A folding quadcopter needs the lower of two plates that clamp its four arm roots, which are 15 mm high. Take the crossing of the arms as datum, with the nose toward -y. Each root lies on a 45 degree line and takes M3 bolts at radii of 26 and 46 mm, 6.2 mm to each side of its line. Four spacers with 5.8 mm pilots stand at x = ±38, y = -84 and 78. Two screws of the radio, at x = ±24, y = -74 on the upper plate, have 5.7 mm heads and must go in from below. The shell leaves a room 89 mm wide, from y = -95 to 100. The battery's two leads, 5 mm thick and 5.45 mm to each side of x = -11, slope down aft at 35 degrees and leave through the tail; at y = 100 their middles are 4 mm below the datum. In a hard landing each leg brings 130 N upward at a radius of 296 mm. We need 120 a year.

The two plates work as the flanges of a beam, 17 mm apart between their middles. Two front legs bring at most 2 × 130 × 0.209 = 54 N m across the body, which is 3,200 N in each plate. On about 82 mm of width and 2 mm of thickness, at the inner bolts, that makes 20 MPa. Aluminium 6061-T6 of 2 mm carries this easily and stays flat under the bolt heads.

A flat plate with holes is laser work, with anodising against wet grass. The outline is 88.4 x 194.4 mm, which leaves 0.3 mm to the shell all round. Bolt holes are 3.2 mm. The spacer holes are 6 mm, so the 5.8 mm pilots place the two plates to each other. Two 8 mm holes let the driver through to the radio's screws. Two slots of 30 x 20 mm, fore and aft of the arm roots, save weight where little load passes.

The battery's leads would pass only 0.5 mm above a straight rear edge, and a cut edge that chafes through both of them shorts the pack. So this edge has a notch 24 mm wide, centred on x = -11, and 5 mm deep, with its edges deburred. That leaves the leads 3.4 mm.

The part in build123d (millimetres):

```python
"""Lower deck. z = 0 is its underside, 9.5 mm below the crossing of the arms."""

from build123d import *

AZIMUTHS = (-135, -45, 45, 135)
PLAY = 0.3  # round printed pieces
M3_CLOSE = 3.2
DRIVER_HOLE = 8
PLATE_T = 2
BODY_W = 93
WALL = 2
CHIN_Y = -97
TAIL_Y = 102
INNER_W = BODY_W - 2 * WALL
STACK_SCREWS = [(x, y) for y in (-84, 78) for x in (-38, 38)]  # tie tray, shells and decks together
DECK_T, DECK_W = PLATE_T, INNER_W - 2 * PLAY
SPACER_HOLE = 6
DECK_FRONT, DECK_REAR = CHIN_Y + WALL + PLAY, TAIL_Y - WALL - PLAY
DECK_BOLT_RADII, DECK_BOLT_Y = (26, 46), 6.2
DECK_WINDOW = (30, 20)
RADIO_Y = -74
RADIO_HOLES = [(-24, 0), (24, 0)]
MAIN_X, REAR_NOTCH = -11, (24, 5)  # middle of the battery's leads; width and depth of the notch under them
CUT = Mode.SUBTRACT


def shifted(points, dy):
    return [(x, y + dy) for x, y in points]


DECK_BOLTS = [tuple(Vector(r, s * DECK_BOLT_Y).rotate(Axis.Z, a))[:2] for a in AZIMUTHS for r in DECK_BOLT_RADII for s in (-1, 1)]


def deck_sketch(holes):
    with BuildSketch() as sketch:
        with Locations((0, (DECK_FRONT + DECK_REAR) / 2)):
            RectangleRounded(DECK_W, DECK_REAR - DECK_FRONT, 3)
        with Locations(*DECK_BOLTS, *holes):
            Circle(M3_CLOSE / 2, mode=CUT)
        with Locations(*STACK_SCREWS):
            Circle(SPACER_HOLE / 2, mode=CUT)
    return sketch.sketch


with BuildPart() as deck:
    with BuildSketch():
        add(deck_sketch([]))
        with Locations((0, RADIO_Y), (0, -RADIO_Y)):
            SlotOverall(*DECK_WINDOW, mode=CUT)
        with Locations(*shifted(RADIO_HOLES, RADIO_Y)):
            Circle(DRIVER_HOLE / 2, mode=CUT)  # to reach the radio's screws
        with Locations((MAIN_X, DECK_REAR)):
            RectangleRounded(REAR_NOTCH[0], 2 * REAR_NOTCH[1], 3, mode=CUT)  # keeps the edge off the battery's leads; deburr it
    extrude(amount=DECK_T)

result = deck.part
```
